- Closes the arm's side of a turning wheel motor. Heights are from the steel cup's rim, outward positive.
- Cup: 64 mm outside; mouth bored 62 mm, 3.6 mm deep.
- The tyre's edge, ending at +2, must be held from slipping off sideways.
- A fixed 25 mm boss passes through; the arm begins at +3.5.
- Lip seal: body 31.94 mm outside, 1.2 mm high, to be glued in, outer face at +1.8.
- Ring magnet: 36 × 28 × 0.8 mm, with a tab 3 mm wide and 1.2 mm long; upper face at +0.5. Sensors read it from below.
- Its poles must follow the motor's within 1°. The rotor offers a key at radius 28.85 to 29.95, topped at −0.7, 1.69 mm wide below its point.
- Fixed board inside radius 27.5; magnets below −5.2.
- Wet floors, knocks; 200,000 a year.

The cover needs a lasting press fit, and prongs, rims and seat in one piece. Plastic would creep. Steel behind the ring magnet would even strengthen its field toward the sensors, but it can't be die-cast like this and would weigh nearly three times as much. So the cover is die-cast aluminium, painted black.

- The spigot is 62.09 mm, 0.09 mm tight in the cup. It is turned in one chucking with the seal's seat, so the lip runs true.
- The rim is 65.4 mm across. It stands 0.7 mm outside the cup and holds the tyre's edge.
- Walls are about 1.5 mm, thinning to 0.5 mm at the bore, where the bent lip needs room. The middle rises to +3 to make room for the seal, and still clears the arm by 0.5 mm.
- The seal's seat is 1.3 mm deep for a 1.2 mm body, so nothing squeezes it.
- Two prongs take the rotor's key. They reach 1.2 mm below the spigot, so they find it before the press fit begins. The back wall of their slot is 2.8 mm high inside the spigot, and without draft it would drag on the die. So it leans 1° outward, which is 0.05 mm at the spigot's end.
- A low rim centres the ring magnet, and a gap in it takes the tab, in line with the fork.

CAD program (CadQuery, mm):

```python
"""Cover. z = 18 is the cup's rim, the brief's zero, and +Z points outward. The cage is the rotor's part that bears the key.
stock: what the die leaves on the spigot and in the seal's seat for the lathe."""

import math
import cadquery as cq

TYRE_W = 20
CUP_T = 1.2
CUP_BEND_R = 2.4
CUP_Z0 = 1.2
CUP_Z1 = 18
CUP_FLOOR_Z = CUP_Z0 + CUP_T
CUP_MOUTH_D = 62  # bored for the cover
MAGNET_Z = CUP_FLOOR_Z + CUP_BEND_R
CAGE_FINGER_W = 1.9
CAGE_FINGER_POINT = 0.4
CAGE_KEY_Z = 17.3  # one long finger is the key that clocks the cover
CAGE_DRAFT = 0.5
CAGE_KEY_W = CAGE_FINGER_W - 2 * (CAGE_KEY_Z - MAGNET_Z - CAGE_FINGER_POINT) * math.tan(math.radians(CAGE_DRAFT))  # under its point
KEY_PLAY = 0.05  # a side, at this key and at the sensor ring's tab
RIM_D = 65.4
RIM_IN_R = 31.5
LAND_Z = 19.1
LAND_IN_R = 29.6
GUTTER = (29.2, 18.8)  # r, z of the crease between face and land
FACE_R = 28.4
RING_D = 35
RING_Z = 21
STEP_D = 30
STEP_Z = 20.8
COVER_BORE_D = 25.6
COVER_WALL = 1.5
COVER_IN_Z = TYRE_W - COVER_WALL
SPIGOT_D = CUP_MOUTH_D + 0.09  # press fit
SPIGOT_IN_R = 29.5
SPIGOT_Z = 14.8
SEAL_SEAT_D = 32
SEAL_SEAT_Z = 19.8
SEAL_RELIEF = 0.5  # height of the cone that the bent lip rises into
PILOT_H = 0.5  # rim that centres the sensor ring
PILOT_W = 1.2
PILOT_PLAY = 0.15
FORK_R = 28.4  # two prongs that find the cage's key before the spigot grips
FORK_W = 1.8
FORK_Z = 13.6
FORK_SLOT_R = 30.05
FORK_DRAFT = 2
SEAL_BODY_IN_R = 15
SENSOR_RING_D = 36
SENSOR_TAB = (1.2, 3)  # length, width; it marks the change from a south to a north pole
LEAD_IN = 0.3


def half_section(points):
    """A section to revolve about Z, through (r, z) points; a third number rounds that corner."""
    outline = cq.Wire.makePolygon([cq.Vector(*p[:2]) for p in points], close=True)
    section = cq.Sketch().face(outline)
    for r, z, radius in (p for p in points if len(p) == 3):
        section.reset().vertices(cq.selectors.NearestToPointSelector((r, z, 0))).fillet(radius)
    return section.reset()


stock = 0

rim, spigot, pilot = RIM_D / 2, SPIGOT_D / 2, SENSOR_RING_D / 2 + PILOT_PLAY
under_land = LAND_Z - COVER_WALL
outside = [(COVER_BORE_D / 2 + 0.05, STEP_Z, 0.2), (STEP_D / 2 - 0.1, STEP_Z), (STEP_D / 2 + 0.05, RING_Z, 0.2),
           (RING_D / 2, RING_Z, 0.2), (RING_D / 2 + 0.05, TYRE_W, 0.2), (FACE_R, TYRE_W, 1), GUTTER, (LAND_IN_R, LAND_Z, 0.4),
           (RIM_IN_R - 0.15, LAND_Z, 0.2), (RIM_IN_R, TYRE_W, 0.3), (rim - 0.05, TYRE_W, 0.4), (rim, CUP_Z1)]
if stock:
    seat = [(spigot + stock + 0.1, CUP_Z1), (spigot + stock, SPIGOT_Z)]
    gland = [(SEAL_SEAT_D / 2 - stock + 0.05, COVER_IN_Z), (SEAL_SEAT_D / 2 - stock, SEAL_SEAT_Z - stock), (COVER_BORE_D / 2, SEAL_SEAT_Z - stock)]
else:
    seat = [(spigot, CUP_Z1, 0.2), (spigot, SPIGOT_Z + 2 * LEAD_IN), (spigot - LEAD_IN, SPIGOT_Z)]
    gland = [(SEAL_SEAT_D / 2 + LEAD_IN, COVER_IN_Z), (SEAL_SEAT_D / 2, COVER_IN_Z + LEAD_IN), (SEAL_SEAT_D / 2, SEAL_SEAT_Z, 0.2), (SEAL_BODY_IN_R, SEAL_SEAT_Z), (COVER_BORE_D / 2, SEAL_SEAT_Z + SEAL_RELIEF)]
inside = [(SPIGOT_IN_R, SPIGOT_Z), (SPIGOT_IN_R - 0.15, under_land, 0.5), (FACE_R - 0.2, under_land, 0.8), (FACE_R - 1, COVER_IN_Z, 0.8),
          (pilot + PILOT_W + 0.2, COVER_IN_Z), (pilot + PILOT_W, COVER_IN_Z - PILOT_H), (pilot + 0.1, COVER_IN_Z - PILOT_H), (pilot, COVER_IN_Z)]
cover = (
    cq.Workplane("XZ")
    .placeSketch(half_section(outside + seat + inside + gland))
    .revolve(360, (0, 0, 0), (0, 1, 0))
)

# fork for the cage's key, and the gap in the pilot for the sensor ring's tab: both on +X
fork_t = FORK_SLOT_R - FORK_R - 0.2
fork = (
    cq.Workplane("XY", origin=(FORK_R + fork_t / 2, 0, under_land + 0.6))
    .rect(fork_t, CAGE_KEY_W + 2 * FORK_W)
    .extrude(FORK_Z - under_land - 0.6, taper=FORK_DRAFT)
)

half, flare = CAGE_KEY_W / 2 + KEY_PLAY, (under_land - FORK_Z) * math.tan(math.radians(1))
side = [(half, under_land), (half + flare, FORK_Z + 2 * LEAD_IN), (half + flare + LEAD_IN, FORK_Z)]
slot = (
    cq.Workplane("YZ", origin=(FORK_R - 0.1, 0, 0))
    .polyline(side + [(-y, z) for y, z in side[::-1]])
    .close()
    .extrude(FORK_SLOT_R - FORK_R + 0.2)
)
# the slot's back wall leans outward toward its mouth, so that it leaves the die
slot = slot.intersect(
    cq.Workplane("XZ")
    .polyline([(FORK_R - 0.1, under_land), (FORK_SLOT_R, under_land), (FORK_SLOT_R + flare, FORK_Z), (FORK_R - 0.1, FORK_Z)])
    .close()
    .extrude(CAGE_KEY_W + FORK_W, both=True)
)

tab_gap = (
    cq.Workplane("XY", origin=(pilot + PILOT_W / 2, 0, COVER_IN_Z))
    .rect(2 * PILOT_W, SENSOR_TAB[1] + 2 * KEY_PLAY)
    .extrude(-PILOT_H, taper=-FORK_DRAFT)
)

result = cover.union(fork).cut(slot).cut(tab_gap)
```
